The outer half of each wing on a toy jet needs a skin. The wing itself is two perforated strips, 12 mm wide, that meet at a tip screw and spread 22.3 degrees apart toward the fuselage. Their holes are 12.7 mm apart, counted from that screw, which is the datum.

The skin lies on top of the strips, which are packed level. It is held by one M3.5 screw through each strip, at the fourth hole from the tip screw: 49.8 mm inward along the wing's middle line and 9.8 mm to either side. The tip screw's head, 5.8 mm across, must stay free. Nothing may reach further inward than 80 mm.

Children will also build slimmer wings, so the skin should accept smaller angles between the strips. Fingers press it down onto the strips. One of the two screws also hangs a light dummy engine under its strip, so that screw's head presses on the skin too; it carries nothing else. It takes 60,000 a year to cover both wings.

When the angle between the strips changes, each fixing screw swings on an arc about the tip screw. So I give the plate curved slots, not round holes, at two, three and four pitches from the tip. The longest takes screws up to 10 mm to either side of the middle, which covers the 9.8 mm needed here and slimmer wings at that hole.

The outline is a triangle with 6.2 mm round corners, 63 mm long and 38 mm wide. It starts 6.5 mm from the tip screw's centre, so the head is free by 3.6 mm, and ends at 69.7 mm. At least 3 mm of metal remains outside the longest slot. One hole near the tip and three along the broad end, all 4.2 mm, are meant for further parts, but on this wing only the middle one of the three is open. The strips cover the hole near the tip, and the outer two lie 1.3 mm off the strips' own holes, where an M3.5 screw has only 0.7 mm of play.

Since the strips carry it, 0.8 mm DC01 steel is enough. Holes and slots are pierced together before the blank is cut, so they keep their places to each other. Piercing and cutting leave burrs round the holes on one face and round the outline on the other, where they can cut a child's fingers. So I have each blank tumbled until no burr is left and the edges are rounded by about 0.1 mm, and only then painted. The paint also covers rounded edges better than sharp ones.

The model, in build123d:

```python
"""Wing plate."""

from math import sqrt
from build123d import *

PITCH = 12.7
HOLE = 4.2
PLATE_SHEET = 0.8
PLATE_END_R = 6.2
PLATE_SLOTS = {2: 3.2, 3: 6.6, 4: 10}  # pitches from the wing tip: half the slot's length
PLATE_SLOT_BOW = 0.07


def plate_holes():
    return [(PITCH, 0), *((5 * PITCH, k * PITCH) for k in (-1, 0, 1))]


def plate_slots():
    """End, middle and end of each curved slot; the wing tip's screw is the origin."""
    slots = []
    for row, half in PLATE_SLOTS.items():
        x = sqrt((row * PITCH) ** 2 - half**2)
        slots.append([(x, -half), (x + PLATE_SLOT_BOW * half, 0), (x, half)])
    return slots


tip, left, _, right = plate_holes()
with BuildPart() as part:
    with BuildSketch():
        Polygon(tip, left, right, align=None)
        offset(amount=PLATE_END_R)
        with Locations(plate_holes()):
            Circle(HOLE / 2, mode=Mode.SUBTRACT)
        for points in plate_slots():
            SlotArc(Edge.make_three_point_arc(*points), HOLE, mode=Mode.SUBTRACT)
    extrude(amount=PLATE_SHEET)  # edges are drawn sharp; tumbling before painting rounds them by about 0.1

result = part.part
```
